A gearless wind generator has a twelve-pole magnet rotor, built from four equal packets on one shaft. Design the iron of a packet. With four to a turbine, that is 80,000 a year.

- Shaft: a knurled seat, 17.06 mm across and 30 mm long, shared by the four. All are pressed on together, from a nest that sets each 2.5° on from the last.
- Magnets: twelve a packet, standing like spokes, each 22 mm radially, 7.5 mm thick and 7 mm long. They are magnetised through the thickness, like poles facing, and glued in. They are brittle and must not feel the press.
- Stator: 84 mm bore, 36 slots, with an air gap of 0.5 mm at the poles' middles.

The rotor must start in a 4 m/s wind, where the blades give 0.1 N·m, so it should pull toward the slots as little as possible. It runs at 600 rpm, about 700 at most under load, and brakes with up to 27 N·m. Flux that leaks past the magnets' inner ends is lost.

The iron leads the flux of two magnet faces into each pole. The faces are 22 mm each and the pole pitch is only 21.7 mm, so the flux is concentrated about twofold. I stamp 0.5 mm sheets of M400-50A and interlock them in the die, which suits 80,000 a year.

Fifteen sheets make 7.5 mm, and four packets fill the 30 mm seat. The magnets are 0.5 mm shorter, so the press bears on steel alone.

Each pole shoe is an arc of 14 mm radius, not part of the full circle. The gap grows from 0.5 mm in the middle to about 2.6 at the edges, which softens the pull of the slots. The slots are 10° apart, so the four packets' steps of 2.5° share out one slot pitch, and most of the pull that is left cancels between them.

The magnet slots are 22.2 × 7.7 mm, with room for glue. They open outwards through a 3 mm mouth, whose lips hold the magnets against the spin.

Toward the shaft thin webs join the poles, 1 mm wide at the magnet slots' inner corners. Round 9.5 mm holes hold them to 1.5 mm further out, so they saturate and leak little. The glued magnets brace the poles sideways in braking.

The part in CadQuery (millimetres):

```python
"""Rotor core. One packet of the laminated spoke rotor, with crowned pole shoes. Lips hold the magnets, and round holes starve the webs of leakage flux"""

import cadquery as cq

STACK = 28
STATOR_BORE = 84
AIR_GAP = 0.5
POLES, MAGNET_W, MAGNET_T, MAGNET_R, MAGNET_MOUTH, GLUE_GAP = 12, 22, 7.5, 27.5, 3, 0.2  # grade N42SH
PACKETS = 4  # the rotor is skewed by one slot, in steps, which cancels the cogging at 36, 72 and 108 to the turn
MAGNET_L = STACK / PACKETS
PACKET_L = MAGNET_L + 0.5  # a packet is one sheet longer than its magnets, so that the press bears on steel alone
CROWN_R = 14  # of the pole shoes; it holds the cogging that is left to about 0.01 N m
BARRIER_R, BARRIER_D = 21.3, 9.5
CORE_BORE = 17

radius = STATOR_BORE / 2 - AIR_GAP
core = cq.Workplane("XY").circle(MAGNET_R).circle(CORE_BORE / 2).extrude(PACKET_L)
crown = cq.Workplane("XY").moveTo(CROWN_R - radius, 0).circle(CROWN_R).extrude(PACKET_L)
for i in range(POLES):
    core = core.union(crown.rotate((0, 0, 0), (0, 0, 1), (i + 0.5) * 360 / POLES))

core = (
    core.polarArray(MAGNET_R, 0, 360, POLES)
    .rect(MAGNET_W + GLUE_GAP, MAGNET_T + GLUE_GAP)
    .cutThruAll()
    .polarArray(MAGNET_R + MAGNET_W / 2, 0, 360, POLES)
    .rect(MAGNET_W, MAGNET_MOUTH)
    .cutThruAll()
    .polarArray(BARRIER_R, 0, 360, POLES)
    .circle(BARRIER_D / 2)
    .cutThruAll()
)

result = core
```
